We need the cover over the battery bay of a small combat robot. It closes a flat deck, 152 mm wide and 50 mm long, that slopes down to the rear.

Datum: middle of the deck's front edge, x across, y down the slope. M3 threaded inserts wait at x ±72, y 9 and 44, and at x ±56.5, y 21 and 33.5. Their button-head screws have 5.7 mm heads.

In a crash the battery pushes outwards with 220 N, through foam that covers x ±20, y 10 to 37. Opponents' weapons may also strike the cover. When the robot runs upside down, the floor passes close to the rear edge, so the cover may rise no more than 2 mm there. Its mass limit is 28 g. It comes off at every battery change. Two a year.

The cover is a flat plate, so I laser-cut it from 7075-T6 sheet and anodise it. At 1.2 mm it weighs about 25 g and stays under the 2 mm height limit. At 1.5 mm it would weigh nearly 32 g.

Strength is the close call. Take the plate as a simple beam between the screws at x ±56.5, with 220 N spread over the middle 40 mm. The moment is 110 × (56.5 − 10) = 5,115 N mm. Across the hole on the centre line the section modulus is about 11 mm³, which gives some 460 MPa, just under this alloy's yield. The outer screws at x ±72 partly clamp the ends and lower that.

The outline follows the deck, 152 by 50 mm. Eight 3.5 mm holes take the M3 screws with 0.5 mm of play, enough for inserts set by hand. There are three more holes of the same size.

The part in build123d (millimetres):

```python
"""Rear lid."""

from build123d import *

SIDES = (1, -1)  # left, right
PLATE = 1.2
BODY_HALF = 76
DECK_LENGTH = 50
EDGE_X = 72  # the row of screws over each side wall
MOUNT_X = 56.5  # the screws of the motor mounts
LID_HOLE = 3.5
DECK_SCREWS = [(s * EDGE_X, y) for s in SIDES for y in (9, 44)]  # along the deck
MOUNT_TOP_SCREWS = (21, 33.5)
DECK_HOLES = [(24, 45.5), (-24, 45.5), (0, 37)]
REAR_LID_CUT = [*DECK_SCREWS, *[(s * MOUNT_X, y) for s in SIDES for y in MOUNT_TOP_SCREWS], *DECK_HOLES]

with BuildPart() as lid:
    with BuildSketch():
        Rectangle(2 * BODY_HALF, DECK_LENGTH, align=(Align.CENTER, Align.MIN))
        with Locations(*REAR_LID_CUT):
            Circle(LID_HOLE / 2, mode=Mode.SUBTRACT)
    extrude(amount=PLATE)

result = lid.part
```
